A cargo robot's electronics lie under a flat aluminium lid on a plywood deck. The joint between them must keep out water jets (IP65), and it is opened for service.

- Datum: the lid's middle, x across, y along.
- Lid: 636 x 1,464 mm. Opening in the deck: 540 x 1,368 mm, with corners of 10 mm radius.
- The gap between lid and deck is held at 3.5 mm by sleeves of 16 mm diameter, which pass through the joint.
- The 24 sleeves stand at x = ±287, y = 0, ±200, ±400 and ±600 mm, and at y = ±701, x = 0, ±110 and ±220 mm.
- The painted plywood is not perfectly flat.
- People sit on the lid, and mud and sun reach its edge.
- 100 a year.

The sleeves fix the gap, so the seal's own thickness sets the squeeze. Closed-cell EPDM foam, 5 mm thick, is pressed to 3.5 mm, or by 30%. That follows an uneven deck, and the screws can't crush it. EPDM also stands sun and weather.

I make it one closed frame, so that no corner joint can open. Its outside is 634 x 1,462 mm, 1 mm inside the lid's edge all round. Its inside is 544 x 1,372 mm, 2 mm back from the opening, so that it doesn't hang into the hatch. The band is 45 mm wide.

The sleeve holes are 16.5 mm. Outside them 21.8 mm of unbroken foam faces the weather, with another 6.8 mm inside. At 100 a year a die this large doesn't pay, so a laser cuts the frame from sheet.

CAD program (build123d, mm):

```python
"""Lid gasket."""

from build123d import *

GASKET_T = 5
HATCH_X, HATCH_Y = 270, 684  # the opening under the lid
LID_X = 318
LID_Y = 732
LID_SCREW_X, LID_SCREW_Y, SIDE_PITCH, END_PITCH = 287, 701, 200, 110
SLEEVE_D = 16
SLEEVE_HOLE = SLEEVE_D + 0.5
SIDE_ROW = [k * SIDE_PITCH for k in range(-3, 4)]
END_ROW = [k * END_PITCH for k in range(-2, 3)]
RIM_SCREWS = [(s * LID_SCREW_X, y) for s in (-1, 1) for y in SIDE_ROW] + [(x, s * LID_SCREW_Y) for s in (-1, 1) for x in END_ROW]


def holes(diameter, places):
    """Round holes in the open sketch."""
    with Locations(*places):
        Circle(diameter / 2, mode=Mode.SUBTRACT)


with BuildPart() as gasket:
    with BuildSketch():
        RectangleRounded(2 * LID_X - 2, 2 * LID_Y - 2, 9)
        RectangleRounded(2 * HATCH_X + 4, 2 * HATCH_Y + 4, 8, mode=Mode.SUBTRACT)
        holes(SLEEVE_HOLE, RIM_SCREWS)
    extrude(amount=GASKET_T)

result = gasket.part
```
